This part closes the lower end of a riveted wall cabinet for indoor switchgear. No cables enter here.

- Datum: the wall's outer face, at mid-width, level with the back's inner face. The front cover seats 360 mm from the back.
- Back: slots for six 4 mm rivets, 125 mm apart, 11 mm in from the outer face.
- Side walls: inner faces 682 mm apart, outer faces 686. Each has two rivet slots, 11 mm in, 60 and 300 mm from the back. Their flanges begin 19.3 mm in; nearer the corner only their webs remain, from 5.5 to 354.5 mm.
- Front cover: one M5 screw at mid-width, 11 mm in.
- Two 47 mm wide clips on the front, centred 220 mm either side of the middle, pass 19.7 mm in. If the front sags, they ride on this wall with its whole weight, estimated at 360 N.
- 1,000 a year.

Four neighbours meet at this wall, so it is a channel with a tab at each end, punched and folded from 2 mm galvanised sheet. The long flanges are folded first, then the tabs.

Both flanges are 19 mm deep. That leaves 0.3 mm to the side walls' flanges and 0.7 mm to the clips. A sagging front presses on the edge of the front flange in its own plane, where the sheet is 19 mm deep instead of 2 mm thick.

The flanges run the full 686 mm, over the side walls' webs. The tabs measure 682 mm over their outsides and so lie against the side walls' inner faces. They are 349 mm high, which leaves 3.5 mm to each flange. Cuts at the corners keep flange and tab bends apart.

Rivet holes are round, 4.2 mm, because back and side walls have the slots. A 6.4 mm hole in the front flange takes an M5 clinch nut.

The part in CadQuery (millimetres):

```python
"""Bottom wall."""

import cadquery as cq

FIXING_THREAD = 5
CLINCH_HOLE = {5: 6.4, 6: 8.7}  # for clinch nuts, by thread; they lie behind the sheet
BOX_W = 686
BOX_D = 362
BOX_T = 2
BEND_R, WALL_R = 2, 2.5  # inside radius of the steel folds; of the box's flanges
FLANGE = 19
BOSS_H = 5
FLOOR = BOSS_H + BOX_T  # from the building's wall to the back's inner face, which is z = 0 here
RIM = BOSS_H + BOX_D  # from the building's wall to the outside of the front flanges
WALL_H = RIM - FLOOR
SEAM = 11  # rivets and front screws, from the outside of the walls
RIVET_HOLE = 4.2
END_RIVET_ROW = (6, 125)
CORNER_RIVETS = (60, 300)


def spaced(count, pitch):
    """Evenly spaced places about 0."""
    return [pitch * (i - (count - 1) / 2) for i in range(count)]


BOX_RELIEF = WALL_R + 1.5 * BOX_T
WALL_RELIEF = BEND_R + 1.5 * BOX_T
END_RIVETS = spaced(*END_RIVET_ROW)


def block(width, height, y, bends, r):
    """A block from the flanges' edge to y, at mid-height, its edges at y along bends rounded."""
    return (
        cq.Workplane("XY", origin=(0, (y - FLANGE) / 2, WALL_H / 2))
        .box(width, y + FLANGE, height)
        .edges(f"{bends} and >Y")
        .fillet(r)
    )


# The channel that all four walls share; its outside lies at 0
web = BOX_W - 2 * (BOX_T + WALL_RELIEF)
wall = block(web, WALL_H, 0, "|X", WALL_R + BOX_T).cut(
    block(web, WALL_H - 2 * BOX_T, -BOX_T, "|X", WALL_R)
)

tab_w = BOX_W - 2 * BOX_T  # over the outsides of the tabs
tab_h = WALL_H - 2 * BOX_RELIEF
tabs = block(tab_w, tab_h, 0, "|Z", BEND_R + BOX_T).cut(
    block(tab_w - 2 * BOX_T, tab_h, -BOX_T, "|Z", BEND_R)
)
wall = wall.union(tabs)

for z in (0, WALL_H - BOX_T):  # the flanges run on over the corners
    wall = wall.union(
        cq.Workplane("XY", origin=(0, -FLANGE, z))
        .box(BOX_W, FLANGE - BOX_RELIEF, BOX_T, centered=(True, False, False))
    )

end_rivets = (
    cq.Workplane("XY")
    .pushPoints([(x, -SEAM) for x in END_RIVETS])
    .circle(RIVET_HOLE / 2)
    .extrude(BOX_T)
)
front_screw = (
    cq.Workplane("XY", origin=(0, -SEAM, WALL_H))
    .circle(CLINCH_HOLE[FIXING_THREAD] / 2)
    .extrude(-BOX_T)
)
corner_rivets = (
    cq.Workplane("YZ")
    .pushPoints([(-SEAM, z) for z in CORNER_RIVETS])
    .circle(RIVET_HOLE / 2)
    .extrude(BOX_W, both=True)
)

result = wall.cut(end_rivets).cut(front_screw).cut(corner_rivets)
```
